The ring joins a robot's base gear to the shoulder above it and shows as a bright line between them. Heights from the gear's output face; 150 a year.

- Gear output: Ø26 recess, 3 deep; ten M3 threads, 7 deep, on a 37 circle; a 3.3 pin hole on that circle. Its fixed housing is Ø70.
- Shoulder: face at 5 mm, Ø85 outside; Ø66 recess, 3.5 deep, round a Ø63 opening; eight M2.5 threads and a 3.3 pin hole on a 75 circle.
- On both circles the threads are evenly spaced and the pin hole lies midway between two of them. The two pin holes are in line.
- The ring goes onto the gear first. The shoulder's screws are then driven from the gear's side, past its housing.
- A fixed seal lip rubs on the underside, out to Ø62.
- The fixed column, Ø86, ends 0.5 mm below the output face.
- Cable plugs, 5.8 mm across, pass the centre.
- Load: 35 N m of turning, and as much of tilting.

Everything here is round and must run true, so I turn it from aluminium 6061-T6, drill it, and polish and chrome-plate it for the bright edge. The spigots and pin holes are masked for this: 0.02 mm of plating a side would use up the spigots' play and narrow the holes.

Spigots on both sides, Ø25.96 below and Ø65.96 above, each 2.5 mm long, centre gear and shoulder within 0.04 mm. Friction carries the torque: ten M3 screws at 1.5 kN give 10 × 1,500 × 0.15 × 0.0185 = 42 N m. One 3 mm pin on each circle only sets the angle.

The M2.5 heads sink into 5.3 mm counterbores, 2.6 mm deep, from below. That keeps them out of the running gap and leaves 2.4 mm of metal to clamp. They lie outside the seal's track and clear the gear's housing by 0.25 mm on the way in.

The rim is Ø83, slightly inside its neighbours. A 14 mm bore, chamfered on top, lets the plugs through.

CAD program (build123d, mm):

```python
"""J1 ring."""

import math
from types import SimpleNamespace as Sizes
from build123d import *

RING_W = 5
RING_D = {1: 83, 2: 89, 3: 78, 4: 66}
NECK_RING = {1: Sizes(circle=75, count=8, pilot=66, long=11), 4: Sizes(circle=59, count=6, pilot=50, long=9)}  # J1 and J4 are screwed from behind
PCB_T = 1.6
SPLINE_T = 9
CASE_FLANGE = 5
SPIGOT = 2.5
PLATE_T = 5
SLIP = 0.04
SEAL_W = 3
CUP_DEEP = 1.5
STAR_T = 1.5
FRICTION_T = 0.5
CLUTCH_ROOM = 1.5
READER_GAP = 4
ENCODER_T = 3
READ_GAP = 0.5
CARRIER_T = 1.5
CARRIER_GAP, CARRIER_FLOOR, FLOAT = 5, 0.6, 1


def module(**given):
    """One size of joint. Depths run back from the output face."""
    m = Sizes(**given)
    m.spline_at = m.reducer - SPLINE_T
    m.floor_at = m.spline_at - CUP_DEEP
    m.hub_at = m.floor_at + 0.5
    m.nose_at = m.hub_at + SEAL_W + 0.3
    m.web_at = m.reducer + CASE_FLANGE
    m.stator_at = m.reducer + 8
    m.stator_end = m.stator_at + m.stator_long
    m.magnet_at, m.magnet_end = m.stator_at + 1.5, m.stator_end - 1
    m.star_at = m.magnet_end + CLUTCH_ROOM + FRICTION_T
    m.keeper_at = m.star_at + STAR_T + FRICTION_T
    m.case_end = m.keeper_at + 3
    m.plate_end = m.case_end + PLATE_T
    m.reader_end = m.plate_end + READER_GAP + PCB_T
    m.carrier_at = m.reader_end + CARRIER_GAP
    m.steady_end = m.reader_end + READ_GAP + ENCODER_T + FLOAT + m.steady_w
    m.tube_end = m.steady_end + CARRIER_FLOOR
    m.board_at = m.carrier_at + CARRIER_T + m.drive_gap
    m.land, m.o_ring = m.tube + 1, m.gear + 9
    m.case, m.seat, m.nose, m.brake_r = m.pilot - 0.5, m.shaft + 2, m.shaft - 0.2, m.bearing / 2 + 3.3
    m.lead_r, m.encoder_r, m.rotor_bore = m.brake_r + 3.1, m.brake_r - 5, m.tube + 1.5
    m.front_angles = [360 * k / m.count for k in range(m.count)]
    m.rear_angles = [a + 180 / m.count for a in m.front_angles]
    m.keep_angles, m.dowel_angle = (90 / m.count, 180 + 90 / m.count), 90 + 90 / m.count
    m.out_angles = [360 * (k + 0.5) / m.out_count for k in range(m.out_count)]
    return m


LARGE = module(name="Large", size=17, flange=70, circle=63, count=8, pilot=56, reducer=24, gear=43, output=46, out_circle=37, out_count=10, out_pilot=26,
               stator=48, stator_long=20, magnet=28, shaft=17, bearing=26, bearing_no=6803, tube=12, steady=18, steady_w=4, steady_no="6701", clutch_t=0.35, clutch_n=60,
               preload_t=0.38, preload_n=68, motor_nm=0.23, watts=90, rated=16, peak=35, drive_gap=6, grams=dict(reducer=470, stator=135, magnet=38, steady=3.1))
MEDIUM = module(name="Medium", size=14, flange=64, circle=58, count=6, pilot=51, reducer=22, gear=36, output=41, out_circle=32, out_count=8, out_pilot=22,
                stator=43, stator_long=16, magnet=25, shaft=15, bearing=24, bearing_no=6802, tube=10, steady=15, steady_w=4, steady_no="6700", clutch_t=0.25, clutch_n=30,
                preload_t=0.3, preload_n=44, motor_nm=0.14, watts=55, rated=7.8, peak=19, drive_gap=6, grams=dict(reducer=360, stator=88, magnet=24, steady=1.9))
SMALL = module(name="Small", size=11, flange=54, circle=48, count=6, pilot=42, reducer=19, gear=28, output=33, out_circle=24, out_count=8, out_pilot=16,
               stator=34, stator_long=11, magnet=20, shaft=12, bearing=21, bearing_no=6801, tube=8, steady=12, steady_w=3.5, steady_no="MR128", clutch_t=0.18, clutch_n=19,
               preload_t=0.2, preload_n=21, motor_nm=0.05, watts=22, rated=3, peak=7.5, drive_gap=5, grams=dict(reducer=225, stator=38, magnet=10, steady=1.1))
MODULE = {1: LARGE, 2: LARGE, 3: MEDIUM, 4: SMALL, 5: SMALL, 6: SMALL}
PITCH = {2: 0.4, 2.5: 0.45, 3: 0.5, 4: 0.7, 5: 0.8, 6: 1, 8: 1.25}
CLEAR = {2: 2.4, 2.5: 2.9, 3: 3.4, 4: 4.5, 5: 5.5, 6: 6.6}
COUNTERBORE = {2.5: 5.3, 3: 6}  # for M2.5 and M3 cap heads; the M2.5 ones leave 1.35 of wall at this ring's rim
DOWEL_TIGHT = 2.98


def turned(*profile):
    """A body of revolution about Z from (radius, z) corners."""
    return Solid.revolve(Face(Wire.make_polygon([(r, 0, z) for r, z in profile])), 360, Axis.Z)


def polar(r, angle, z=0):
    return r * math.cos(math.radians(angle)), r * math.sin(math.radians(angle)), z


def hole(place, d, depth, kind="drill", thread=0, lead=0, sink=0, pitch=0):
    """A hole that enters at place and runs against its Z. kind: drill, flat, tap or ream. A blind tapped or reamed one gives
    the length of its thread or fit; lead is what it passes above its mouth, sink is its countersink, and pitch that of a fine thread."""
    return Sizes(place=place, d=d, depth=depth, kind=kind, thread=thread, lead=lead, sink=sink, pitch=pitch or PITCH.get(d, 0))


def pilot_drill(h):
    return {"tap": round(h.d - h.pitch, 2), "ream": round(h.d - 0.2, 1)}.get(h.kind, h.d)


def drill(holes):
    """Takes the holes out of the part that is being built."""
    for h in holes:
        r, core = h.d / 2, pilot_drill(h) / 2
        mouth = [(h.sink / 2, h.lead + 0.01), (h.sink / 2, 0), (r, r - h.sink / 2)] if h.sink else [(r, h.lead + 0.01)]
        foot = [(r, -h.thread), (core, -h.thread), (core, -h.depth), (0, -h.depth - 0.6 * core)] if h.thread else [(r, -h.depth), (0, -h.depth)]
        h.cutter = h.place * turned((0, h.lead + 0.01), *mouth, *foot)
    add([h.cutter for h in holes], mode=Mode.SUBTRACT)


def ring_of(r, angles, z, flip=False):
    """Places on a circle, facing up or down."""
    return [Pos(*polar(r, a, z)) * Rot(180 * flip, 0, 0) for a in angles]


def revolved(*profile):
    """Adds a turned body to the part that is being built."""
    add(turned(*profile))


def ring_outline(joint):
    """A bright ring, outside from the reducer's side to the link's."""
    m, r = MODULE[joint], RING_D[joint] / 2
    rear = (m.out_pilot - SLIP) / 2
    front = (NECK_RING[joint].pilot - SLIP) / 2 if joint in NECK_RING else rear
    top = RING_W + SPIGOT
    return [(rear - 0.4, -SPIGOT), (rear, 0.4 - SPIGOT), (rear, 0), (r - 0.3, 0), (r, 0.3), (r, RING_W - 0.3), (r - 0.3, RING_W), (front, RING_W), (front, top - 0.4), (front - 0.4, top)]


def neck_screws(joint, z):
    n = NECK_RING[joint]
    return ring_of(n.circle / 2, [360 * (k + 0.5) / n.count for k in range(n.count)], z, flip=True)


def ring_holes(joint):
    """All from the reducer's side."""
    m, thick = MODULE[joint], RING_W + SPIGOT * (joint in NECK_RING)
    holes = [hole(p, CLEAR[3], thick) for p in ring_of(m.out_circle / 2, m.out_angles, 0, flip=True)]
    holes += [hole(p, DOWEL_TIGHT, thick, "ream") for p in ring_of(m.out_circle / 2, [0], 0, flip=True)]
    if joint in NECK_RING:
        holes += [hole(p, CLEAR[2.5], RING_W) for p in neck_screws(joint, 0)] + [hole(p, COUNTERBORE[2.5], 2.6, "flat") for p in neck_screws(joint, 0)]
        holes += [hole(p, DOWEL_TIGHT, RING_W, "ream") for p in ring_of(NECK_RING[joint].circle / 2, [0], 0, flip=True)]
    return holes


def ring_bore(joint):
    bore, top = MODULE[joint].tube / 2 + 1, RING_W + SPIGOT
    return [(bore + 1, top), (bore, top - 1), (bore, -SPIGOT)]


joint = 1

with BuildPart() as ring:
    revolved(*ring_outline(joint), *ring_bore(joint))
    drill(ring_holes(joint))

result = ring.part
```
